In a soil test the carriage's own weight is the test load, so its mass has to come out right. This block sits between the carriage's front plate and a steel weight, and comes off together with it.

- Required mass: 6.2 kg, within 0.2 kg. It must be possible to change it later without altering any mating size.
- The front plate is 242 mm wide and 110 mm high, with two M8 threads 104 mm either side of the middle, 62 mm below its top edge.
- The front weight, 280 × 140 mm and 7.5 kg, is welded to the block's front face, 44.5 mm ahead of the plate. It has openings for the screw heads, which bear on the block.
- Both hang from the two screws on rough ground: allow three times their weight.
- Nothing may show from the front.
- 100 a year, outdoors.

The depth is given, so mass has to be taken out of the middle. Flat bar of S235, 107.95 × 44.45 mm, is used as rolled and sawn to 260 mm. Solid, it weighs 9.8 kg.

Eight holes of 40 mm, drilled right through in two rows of four at 46 mm pitch, remove 3.5 kg and leave 6.2 kg. Changing their diameter or number changes the mass without touching length, faces or screws. They leave webs of 6 mm between them and 11 mm to the long edges, and the front weight covers them all.

Bar as rolled may be about 1.5 mm off in thickness and 2 mm in width, and each shifts the mass by about 0.2 kg, so the drawn holes alone don't keep it within 0.2 kg. From each batch of bar, one block must be drilled and weighed first, and the hole diameter set by it for the rest: 1 mm on all eight holes is 0.18 kg.

Two 9 mm holes at ±104 mm take the M8 screws, clear of the trimming holes by 13.6 mm. The heads press on solid steel, so 14 kg at three times gravity, about 410 N, is held by friction against the plate.

CAD program (build123d, mm):

```python
"""Front block."""

from build123d import *

CLEAR = {3: 3.4, 4: 4.5, 5: 5.5, 6: 6.6, 8: 9, 10: 11, 12: 13.5}
FRONT_BLOCK = (260, 107.95, 44.45)
FRONT_SLOT = 104
TRIM_HOLE, TRIM_HOLES = 40, [(46 * (i - 1.5), 46 * (k - 0.5) - FRONT_BLOCK[1] / 2) for i in range(4) for k in range(2)]
SLOT = (38, 20)
SLOT_Z = -62
X = (1, 0, 0)
Y = (0, 1, 0)
Z = (0, 0, 1)
SIDES, CUT, RISING = (-1, 1), Mode.SUBTRACT, (Align.CENTER, Align.CENTER, Align.MIN)


def aim(at, way=Z, x=None):
    """The place at a point whose z points along way."""
    return Plane(origin=at, x_dir=x or (Y if abs(Vector(way).normalized().X) > 0.999 else Vector(X).project_to_plane(Plane((0, 0, 0), z_dir=way))), z_dir=way).location


def block(x0, x1, y0, y1, z0, z1, mode=Mode.ADD):
    with Locations(((x0 + x1) / 2, (y0 + y1) / 2, (z0 + z1) / 2)):
        Box(abs(x1 - x0), abs(y1 - y0), abs(z1 - z0), mode=mode)


def bosses(d, spots, way, length, mode=Mode.ADD):
    with Locations(*[aim(spot, way) for spot in spots]):
        Cylinder(d / 2, length, align=RISING, mode=mode)


def drill(d, spots, way, depth):
    bosses(d, spots, way, depth, CUT)


def weight(size, pitch, slot_depth):
    """A length of flat bar that hangs from y = 0, with two holes for its screws; they get slotted seats only if slot_depth isn't 0."""
    length, height, t = size
    with BuildPart() as p:
        block(-length / 2, length / 2, -height, 0, 0, t)
        drill(CLEAR[8], [(s * pitch, SLOT_Z, 0) for s in SIDES], Z, t)
        if slot_depth:
            with BuildSketch(Plane.XY.offset(t)):
                with Locations((-pitch, SLOT_Z), (pitch, SLOT_Z)):
                    SlotOverall(*SLOT, rotation=90)
            extrude(amount=-slot_depth, mode=CUT)
    return p.part


with BuildPart() as p:
    add(weight(FRONT_BLOCK, FRONT_SLOT, 0))
    drill(TRIM_HOLE, [(*q, 0) for q in TRIM_HOLES], Z, FRONT_BLOCK[2])

result = p.part
```
